This part is the neck of a humanoid robot: it holds the head's tilt joint above the torso. The origin is the rear mounting bolt, on the middle plane; x is sideways, y forward, z up.

- Torso: two M5 cross bolts along x, at y 0 and y 79, both at z 0. The rear one passes through lugs 44.5 mm apart; at the front one a 6.5 mm tongue stands on the middle plane. Under the neck the torso's top face is at z -17.
- Head: a fork tilts ±30° about an x axis at y 62, z 132. Its cheeks' inner faces are at x ±21, its crosspiece 18.5 mm above the axis. Below the axis the cheeks end in a round of 11 mm radius about it. The left cheek (-x) has a 4 mm pin reaching in to x -17.
- Drive: a servo, 35.5 x 15 x 29 mm, its shaft on the tilt axis and its horn against the right cheek; 1.3 N m at stall.
- Two head cables, 3.5 and 2.2 mm, run down through the neck.

The head weighs about 0.7 kg. 20 a year.

The loads are light: a stalled servo puts only 1.3 / 0.079 = 16 N on each bolt. So the neck can be open, and I let the cables shape it. A 7 mm slot splits a 44 mm wide body into two plates; it takes the cables, and at the front bolt the torso's tongue. At the rear bolt a 12 mm boss bridges the slot, so tightening the bolt doesn't squeeze the plates together.

I print it in PETG lying on its side. The layers then run in the plane in which the head nods, and bending doesn't pull them apart. Windows crossed by 3.2 mm bars lighten the plates.

At the top the plates join round the servo, which slides in from the right with its case pointing down. On the left an ear with a 4.2 mm hole takes the fork's pin, so the head is held on both sides and the servo's shaft isn't left to carry it alone. The ear's round top clears the crosspiece by 2 mm upright, and by a little more at either end of the tilt.

CAD program (build123d, mm):

```python
"""Neck strut. The axes point as in the brief, but the origin is another: here the rear bolt lies at y -67, z 716."""

import math
from collections import namedtuple
from build123d import *

CUT = Mode.SUBTRACT
X, Y, Z = Vector(1, 0, 0), Vector(0, 1, 0), Vector(0, 0, 1)
BOTH = (-1, 1)
FAR = 400
USUAL = (3.3, 6.2, 2.3)
GAP = 0.25
RUNNING = 0.2
Servo = namedtuple("Servo", "length width height offset lug_top lug_under span pitch pair spline spline_top teeth thread hole eye")
MINI = Servo(35.5, 15, 29, 10, -6, -8, 49, 43, (0,), 5.9, 6, 25, 3, USUAL, 4)
SERVO_BOSS = 2
HORN_FACE = 6.5
TAIL, NECK_LEG, NECK_X, NECK_SLOT = (-67, 716), (12, 716), 22, 3.5  # the neck's two cross bolts
TILT_AT, NECK_TOP, KNUCKLE_X = (0, -5, 848), 836, (21, 25)
NECK_BACK = ((-81, 722), (-63, 747), (-40, 781), (-21, 822))
NECK_FRONT = ((11, 824), (7, 800), (9, 780), (18, 757))
LATTICE = ((-57, 745), (12, 761), (3, 781), (1, 809), (-21, 809), (-35, 780))
LATTICE_BARS = (((7, 812), (-37, 786)), ((7, 792), (-22, 808)), ((7, 787), (-44, 770)), ((14, 760), (-35, 788)),
                ((-2, 755), (-14, 779)), ((-4, 754), (-44, 771)), ((-43, 772), (-43, 744)))
LATTICE_BAR = 3.2


def polar(radius, angle):
    return radius * math.cos(math.radians(angle)), radius * math.sin(math.radians(angle))


def ring_of(radius, count=4, first=45):
    return [polar(radius, first + 360 * k / count) for k in range(count)]


def facing(at, way, up=None):
    """A place at a point with its z along way and, if given, its y along up."""
    return Location(Plane(at, z_dir=way) if up is None else Plane(at, x_dir=Vector(up).cross(Vector(way)), z_dir=way))


def across(axis, at):
    """The sketch plane square to an axis: (y, z) across X, (x, z) across Y, (x, y) across Z."""
    return Plane.YZ.offset(at) if axis is X else Plane.XZ.offset(-at) if axis is Y else Plane.XY.offset(at)


def rod(d, places, start, end, mode=Mode.ADD):
    """A cylinder along the z of each place."""
    with Locations([p * Pos(0, 0, (start + end) / 2) for p in (places if isinstance(places, list) else [places])]):
        Cylinder(d / 2, abs(end - start), mode=mode)


def bore(d, places, start, end):
    rod(d, places, start, end, CUT)


def slab(axis, span, outline, r=0, mode=Mode.ADD, place=Pos()):
    """A polygon with corner radius r, or a sketch, extruded along an axis from span[0] to span[1]."""
    with BuildSketch(Plane(place * across(axis, span[0]).location)) as sketch:
        if isinstance(outline, list):
            Polygon(*outline, align=None)
            if r:
                fillet(sketch.vertices(), r)
        else:
            add(outline)
    extrude(sketch.sketch, amount=span[1] - span[0], dir=(place * Pos(axis)).position - place.position, mode=mode)


def corners(us, vs):
    (u0, u1), (v0, v1) = sorted(us), sorted(vs)
    return [(u0, v0), (u1, v0), (u1, v1), (u0, v1)]


def block(xs, ys, zs, r=0, axis=Z, mode=Mode.ADD, place=Pos()):
    """A box between limits, its edges along axis rounded by r."""
    span, us, vs = (xs, ys, zs) if axis is X else (ys, xs, zs) if axis is Y else (zs, xs, ys)
    slab(axis, span, corners(us, vs), r, mode, place)


def pocket(xs, ys, zs, r=0, axis=Z, place=Pos()):
    block(xs, ys, zs, r, axis, CUT, place)


def about(half):
    return -half, half


def hull(*discs):
    """The outline stretched round discs (u, v, radius), given anticlockwise."""
    normals = []
    for (u, v, r), (u1, v1, r1) in zip(discs, discs[1:] + discs[:1]):
        normals.append(math.degrees(math.atan2(v1 - v, u1 - u) - math.acos((r - r1) / math.hypot(u1 - u, v1 - v))))
    edges, rim = [], lambda disc, angle: Vector(disc[:2]) + Vector(polar(disc[2], angle))
    for k, disc in enumerate(discs):
        a, b = normals[k - 1], normals[k]
        if disc[2]:
            edges.append(Edge.make_three_point_arc(rim(disc, a), rim(disc, a + (b - a) % 360 / 2), rim(disc, b)))
        edges.append(Edge.make_line(rim(disc, b), rim(discs[(k + 1) % len(discs)], b)))
    return Face(Wire(edges))


def flowing(*runs):
    """The closed outline of smooth runs of points, each joined to the next by a line."""
    edges = []
    for run, following in zip(runs, runs[1:] + runs[:1]):
        if len(run) > 1:
            edges.append(Edge.make_spline([Vector(p) for p in run]))
        edges.append(Edge.make_line(run[-1], following[0]))
    return Face(Wire(edges))


def screw_holes(places, hole, grip, length, sink=FAR):
    """For thread-forming screws whose heads bear at the places: counterbore, clearance hole through the grip, and pilot hole."""
    clear, head, pilot = hole
    if sink:
        bore(head, places, 0, sink)
    if grip:
        bore(clear, places, -grip, 0)
    if length:
        bore(pilot, places, -length - 1, -grip)


def hexagon(flats, places, start, end, mode=CUT):
    for place in places:
        slab(Z, (start, end), ring_of(flats / math.sqrt(3), 6, 0), mode=mode, place=place)


def lug_screws(servo, place, hung=False):
    """Where the heads of a servo's screws bear: on its lugs, or under them if it hangs."""
    face = Pos(0, 0, servo.lug_under) * Rot(0, 180, 0) if hung else Pos(0, 0, servo.lug_top)
    return [place * Pos(x, end * servo.pitch / 2 - servo.offset) * face for end in BOTH for x in servo.pair]


def servo_seat(servo, place, hung=False, reach=20, lead=0, play=GAP, backing=GAP):
    """The pocket for a servo's case, the way in for its lugs, pilot holes for its screws, and a hole in one flank for its lead."""
    xs = (-servo.width / 2 - GAP, servo.width / 2 + backing)
    ends = lambda length: (-servo.offset - length / 2 - play, -servo.offset + length / 2 + play)
    pocket(xs, ends(servo.length), (-servo.height - 0.5, SERVO_BOSS + 0.5), place=place)
    pocket(xs, ends(servo.span), (servo.lug_top - reach, servo.lug_top) if hung else (servo.lug_under, servo.lug_under + reach), place=place)
    screw_holes(lug_screws(servo, place, hung), servo.hole, 0, 9.5 if servo.hole is USUAL else 6.5, 0)
    if lead:
        pocket((0, lead), about(4), (-servo.height - 0.5, 10 - servo.height), place=place)


TILT_SERVO = facing((KNUCKLE_X[0] - HORN_FACE, *TILT_AT[1:]), X, Z)


def neck_bolts(side):
    """The seats of the two cross bolts' heads (side -1) and nuts."""
    return [facing((side * 32, *TAIL), X * side), facing((side * 14, *NECK_LEG), X * side)]


_, tilt_y, tilt_z = TILT_AT
with BuildSketch() as windows:
    Polygon(*LATTICE, align=None)
    for a, b in LATTICE_BARS:
        add(hull((*a, LATTICE_BAR / 2), (*b, LATTICE_BAR / 2)), mode=CUT)
with BuildPart() as part:
    slab(X, about(NECK_X), flowing([(-58, 703)], [(-2, 742)], [(2, 706)], [(22, 706)], NECK_FRONT[::-1], [(11, NECK_TOP)], [(-21, NECK_TOP)], NECK_BACK[::-1]))
    rod(30.5, facing((0, *TAIL), X), -NECK_X, NECK_X)
    slab(X, about(FAR), Sketch([f.fillet_2d(0.6, f.vertices()) for f in windows.faces() if f.area > 12]), mode=CUT)
    pocket(about(NECK_SLOT), about(FAR), (690, 809))
    pocket(about(NECK_SLOT), (-FAR, -16), (809, 822))
    rod(12, facing((0, *TAIL), X), -NECK_SLOT, NECK_SLOT)
    slab(X, (GAP - KNUCKLE_X[0], 14), hull((-18, NECK_TOP - 1, 0), (9, NECK_TOP - 1, 0), (tilt_y, tilt_z + 5, 11.5)))
    servo_seat(MINI, TILT_SERVO, lead=20)
    pocket(about(20), (10, 20), (MINI.lug_under, 0), place=TILT_SERVO)
    bore(4 + RUNNING, facing(TILT_AT, -X), 16, 30)
    bore(5.5, neck_bolts(-1), -80, 20)
    bore(10, neck_bolts(-1)[1], 0, 20)
    hexagon(8.3, neck_bolts(1)[1:], 0, 20)

result = part.part
```
